- Job: the foremost cross piece of a model vehicle's frame. It ties two side rails together and carries a front angle with two brushes.
- Datum: the piece's centre; x forward, y left, z up.
- Rails: inner faces at y = ±60, each with a 4.5 mm hole at x = 0, z = 0. Rail thickness 3.04.
- Deck: underside at z = 6.35, with 4.5 mm holes at x = 0, y = ±40. Deck thickness 1.52.
- Front angle: rear face at x = 6.35, with 4.5 mm holes at z = 0, y = ±12 and ±28. Leg thickness 3.175.
- Screws: M4 x 12 throughout, with their heads on the outer faces of rails, deck and angle.
- Worst load: 48 N rearward on one brush, 135 mm off centre and 164 mm below the datum.
- Splashed with water indoors. One needed a year.

Rails, deck and angle meet this piece on faces at right angles, so a square bar suits it. Stock of 12.7 mm puts its top and front faces exactly at 6.35. It is aluminium, sawn to 120 mm, with every hole tapped M4, so there are no loose nuts to reach behind the frame.

The low brush load matters most. It pries the angle about the bar's lower edge: 48 x 157 / 6.35 = 1,190 N, or 300 N on each of four screws. The sideways lever adds about 100 N to an outer one. With 8.8 mm of thread engaged, 400 N shears roughly 55 mm² at 7 MPa.

The end holes are threaded 11 mm deep and drilled to 14. They stop 4 mm short of the upright deck holes, so the screws never meet.

The part in CadQuery (millimetres):

```python
"""Front member."""

import cadquery as cq

RAIL_Y = 60
BAR = 12.7
DECK_SCREW_Y = 40
BEAM_SCREW_YS = (-28, -12, 12, 28)
END_THREAD, END_DRILL = 11, 14
SIDES = (-1, 1)


def tapped(body, face):
    """A blind M4 hole."""
    body = body.faces(face).workplane(origin=(0, 0, 0)).hole(4, END_THREAD)
    return body.faces(face).workplane(origin=(0, 0, 0)).hole(3.3, END_DRILL)


bar = cq.Workplane("XY").box(BAR, 2 * RAIL_Y, BAR)
for end in ("<Y", ">Y"):
    bar = tapped(bar, end)

bar = (
    bar.faces(">Z")
    .workplane(origin=(0, 0, 0))
    .pushPoints([(0, side * DECK_SCREW_Y) for side in SIDES])
    .hole(4)
    .faces(">X")
    .workplane(origin=(0, 0, 0))
    .pushPoints([(y, 0) for y in BEAM_SCREW_YS])
    .hole(4)
)

result = bar
```
